**End closure for an oil dashpot**

The dashpot sits inside the compression spring of a switch drive and brakes it at the end of each throw. The closure guides the piston rod, holds the oil in and stops the piston from coming out. Three per unit, 900 a year.

Distances are from the mouth of the cylinder:

- Cylinder: Ø28 outside, bore 20.5, threaded M22 × 1.5 for 11 mm.
- Rod: Ø11.95, stroke 34 mm.
- Piston: comes to 12 mm inside the mouth in service. Out of the drive it rests on the closure, under about 20 mm × 55 N/mm = 1.1 kN from the spring.
- The rod's spring seat comes to 7.2 mm outside the mouth.
- The spring has a 42 mm inner diameter and 8 mm wire. It is already in place when the closure is tightened, so a tool can only come in between its coils.
- Braking force: estimated at up to 4.9 kN, to be tested. On the 218 mm² round the rod, that is 22 MPa in the silicone oil.

The rod slides in this part, so I turn it from brass, which runs well on steel and needs no separate bush. The bore is Ø12 and 15 mm long. Its 0.05 mm of play also leaves the seal little gap to squeeze into at 22 MPa.

An internal groove, Ø15.2 and 2.7 mm wide, takes an O-ring 12 × 2 and squeezes it by about a fifth. The outer thread is closed with sealant.

The threaded part reaches 10 mm in, so the piston stays 2 mm short of it in service. About 6 mm of full thread bears. With half of that as shear area, 4.9 kN gives 4900 / (π × 20.2 × 6 / 2) = 26 MPa.

The head is a hexagon 24 mm across flats and 5 mm high, for a thin spanner between the coils. Its corners measure 27.7 mm, so they stay within the Ø28 cylinder and cannot catch the spring. At full compression it clears the rod's seat by 2 mm.

CAD program (OpenSCAD, mm):

```openscad
// Toggle gland. Guides and seals the rod, and keeps the spring captive. It is screwed in with thread sealant, by a thin spanner between the coils. z = 0 on the sleeve's mouth.

$fn = 96;
eps = 0.01;

TOGGLE_ROD_D = 12;
GLAND_THREAD = 22;
GLAND_L = 10;
GLAND_AF = 24;
GLAND_HEAD = 5;
GLAND_RELIEF = [19.7, -3, 0];  // diameter, from z, to z
GLAND_GROOVE = [15.2, -7.7, -5];  // the groove is for an O-ring 12 x 2
GLAND_CHAMFER = 1;


module hexagon(flats) {
    circle(d = flats / cos(30), $fn = 6);
}

module rod(d, z0, z1) {
    translate([0, 0, z0])
        cylinder(d = d, h = z1 - z0);
}

module hex_bar(flats, z0, z1) {
    translate([0, 0, z0])
        linear_extrude(z1 - z0)
            hexagon(flats);
}

// The threaded stem, with its chamfered end and the relief under the head.
module stem() {
    r = GLAND_THREAD / 2;
    relief_r = GLAND_RELIEF[0] / 2;
    rotate_extrude()
        polygon([
            [0, -GLAND_L],
            [r - GLAND_CHAMFER, -GLAND_L],
            [r, -GLAND_L + GLAND_CHAMFER],
            [r, GLAND_RELIEF[1]],
            [relief_r, GLAND_RELIEF[1]],
            [relief_r, GLAND_RELIEF[2] + eps],
            [0, GLAND_RELIEF[2] + eps]
        ]);
}


difference() {
    union() {
        stem();
        hex_bar(GLAND_AF, 0, GLAND_HEAD);
    }
    rod(TOGGLE_ROD_D, -GLAND_L - eps, GLAND_HEAD + eps);
    rod(GLAND_GROOVE[0], GLAND_GROOVE[1], GLAND_GROOVE[2]);
}
```
